Background: a curved fence of 2 mm aluminium sheet keeps a rolling cable loop on its circle in the trough of a robot's base. The fence needs a foot to hold it to the trough's floor. Radii are from the robot's upright axis.

Requirements:
- The fence has an inside radius of 353, spans 224° and stands 270 high on the foot.
- The floor is flat out to radius 380, where it starts to slope up.
- Five M6 threads in the floor lie at radius 369, 50° apart, the middle one at the middle of the fence.
- The cables run just inside the fence, so nothing may stand inside radius 353.
- The only load is the light outward push of the loop.
- Fence and foot go in and out as one piece.
- 50 a year, indoors.

Everything must lie outside the cables, so the foot is a flat ring sector that starts at the fence's inner face, radius 353, and runs outward. At 26 wide it ends at 379, 1 short of the slope, and lies flat on the floor.

It has the fence's span of 224°, so the sheet is supported along its whole lower edge. Fence and foot are to be one piece, which means a weld, so I take the same kind of metal: aluminium 5052-H32, which welds well. It is 4 mm thick, twice the fence, to stay flat under the screws and take the weld's heat.

Five 6.6 holes at radius 369 match the threads. A 10 mm screw head there leaves 9 mm to the fence's outside, enough for the weld bead and a key. Laser cutting gives outline and holes in one step, and the part needs no bending.

The model, in build123d:

```python
"""Fence foot. Z is the robot's upright axis, the trough's floor lies at z = 30, and the middle of the fence is on +X."""

import math
from collections import namedtuple
from build123d import *

COARSE = {3: 0.5, 4: 0.7, 5: 0.8, 6: 1, 8: 1.25, 10: 1.5, 12: 1.75, 16: 2, 20: 2.5, 24: 3}
CORE = {3: 2.5, 4: 3.3, 5: 4.2, 6: 5, 8: 6.8, 10: 8.5, 12: 10.2, 16: 14, 20: 17.5, 24: 21}
CLEAR = {3: 3.4, 4: 4.5, 5: 5.5, 6: 6.6, 8: 9, 10: 11, 12: 13.5, 16: 17.5, 20: 22, 24: 25}
DRILL_POINT, LEAD_IN = 118, 0.8
Holes = namedtuple("Holes", "kind spots d depth pitch", defaults=[0])


def polar(r, degrees):
    return r * math.cos(math.radians(degrees)), r * math.sin(math.radians(degrees))


def passing(spots, thread, wall):
    """Clearance holes through a wall."""
    return Holes("drill", spots, CLEAR[thread], wall + 1)


def outline(points, plane=Plane.XY):
    """A face in which a point's third number is the radius at that corner."""
    face = Face(Wire.make_polygon([p[:2] for p in points]))
    if face.normal_at().Z < 0:
        face = Face(Wire.make_polygon([p[:2] for p in points[::-1]]))
    for x, y, radius in (p for p in points if len(p) == 3):
        face = face.fillet_2d(radius, [face.vertices().sort_by_distance((x, y, 0))[0]])
    return plane * face


def pilot_hole(holes):
    """Diameter and full depth of the drill that goes before a tap or reamer."""
    if holes.kind == "tap":
        return holes.d - holes.pitch if holes.pitch else CORE[holes.d], holes.depth + 2 * COARSE[holes.d]
    return holes.d - (0.2 if holes.d < 13 else 0.25) * (holes.kind == "ream"), holes.depth


def hole_section(holes):
    r, depth = holes.d / 2, holes.depth
    if holes.kind == "sink":
        return [(0, 0), (r, 0), (r, -depth), (0, -depth)]
    if holes.kind == "bore":
        return [(0, 0), (r + LEAD_IN, 0), (r, -LEAD_IN), (r, -depth), (0, -depth)]
    core, end = pilot_hole(holes)
    step = [(core / 2, -depth), (core / 2, -end)] if end > depth else []
    return [(0, 1), (r, 1), (r, -depth), *step, (0, -end - core / 2 / math.tan(math.radians(DRILL_POINT / 2)))]


def cut(*patterns):
    for holes in patterns:
        tool = Solid.revolve(outline(hole_section(holes), Plane.XZ), 360, Axis.Z)
        add([spot * tool for spot in holes.spots], mode=Mode.SUBTRACT, clean=False)


def shell_sector(inside, thickness, heights, sweep, mode=Mode.ADD):
    """A piece of a drum about Z, centred on +X."""
    side = outline([(inside, heights[0]), (inside + thickness, heights[0]), (inside + thickness, heights[1]), (inside, heights[1])], Plane.XZ)
    revolve(Rot(0, 0, -sweep / 2) * side, Axis.Z, sweep, mode=mode)


WEB_TOP = 30
FENCE_R = 353
FENCE_SWEEP = 224
FENCE_FOOT = (26, 4)
FENCE_SCREWS = [Pos(*polar(FENCE_R + 16, a), WEB_TOP + FENCE_FOOT[1]) for a in (-100, -50, 0, 50, 100)]

width, thickness = FENCE_FOOT
with BuildPart() as foot:
    shell_sector(FENCE_R, width, (WEB_TOP, WEB_TOP + thickness), FENCE_SWEEP)
    cut(passing(FENCE_SCREWS, 6, thickness))

result = foot.part
```
